Please design the bearing housing for a leg joint; the same one goes into all six joints of the machine. Datum is the link face that it stands on.

The link has a 34 mm pilot recess 2.5 mm deep, a 20 mm hole for the axle and four M4 threads on a 47 mm circle. Two sealed 15 × 32 × 9 bearings go in from the outer end with an 11 mm spacer ring between them. A cover sits 42 mm from the datum on four 7 mm pillars, which stand on your part on that same circle, 6 mm above the datum. The cover's 31.8 mm spigot reaches in to 31.1 mm and must keep the bearings in without squeezing them. The worst radial load is 2.4 kN, on the inner bearing.

Both bearings need one true bore, square to the link. The barrel is turned from 6061-T6 bar, with seat and outside in one chucking.

A 55 mm foot, 6 mm thick, has four clearance holes for the M4 screws, and a 2 mm spigot finds the link's recess. The 32 mm bore starts at a lip 2 mm above the datum. Bearings and spacer fill it to 31 mm, which leaves 0.1 mm of float under the cover's spigot.

The pillars leave 40 mm between them. An outside diameter of 38 mm clears them by 1 mm and gives a 3 mm wall. The 2.4 kN presses on 32 × 9 mm of seat with 8 MPa.

The barrel ends at 41.7 mm, 0.3 short of the cover. The cover therefore seats on the pillars and never on the barrel. The lip's 27 mm bore touches only the outer ring.

The model, in CadQuery:

```python
"""Hub barrel."""

import cadquery as cq

CLEAR = {3: 3.4, 4: 4.5, 5: 5.5, 6: 6.6, 8: 9}
LEAD_IN = 0.5
HEAD_R = 27.5
BEARING_D = 32
BEARING_LIP = 2
RING_BORE = 27
HUB_D, HUB_L, HUB_FOOT, HUB_PILOT, HUB_PILOT_L = 38, 42, 6, 34, 2
FLANGE_D = 2 * HEAD_R
FLANGE_PCD = 47
BARREL_L = HUB_L - 0.3
FIT = 0.04


def turned(*points):
    """Revolves a half section, given as (diameter, z), about Z."""
    return (
        cq.Workplane("XZ")
        .polyline([(d / 2, z) for d, z in points])
        .close()
        .revolve(360, (0, 0, 0), (0, 1, 0))
    )


def make_hub_barrel():
    pilot = HUB_PILOT - FIT / 2
    barrel = turned(
        (RING_BORE, -HUB_PILOT_L),
        (pilot - 0.6, -HUB_PILOT_L),
        (pilot, 0.3 - HUB_PILOT_L),
        (pilot, 0),
        (FLANGE_D - 0.6, 0),
        (FLANGE_D, 0.3),
        (FLANGE_D, HUB_FOOT - 0.3),
        (FLANGE_D - 0.6, HUB_FOOT),
        (HUB_D, HUB_FOOT),
        (HUB_D, BARREL_L - 0.3),
        (HUB_D - 0.6, BARREL_L),
        (BEARING_D + 1, BARREL_L),
        (BEARING_D, BARREL_L - LEAD_IN),
        (BEARING_D, BEARING_LIP),
        (RING_BORE, BEARING_LIP),
    )
    holes = (
        cq.Workplane("XY")
        .polarArray(FLANGE_PCD / 2, 0, 360, 4)
        .circle(CLEAR[4] / 2)
        .extrude(HUB_FOOT)
    )
    return barrel.cut(holes)


result = make_hub_barrel()
```
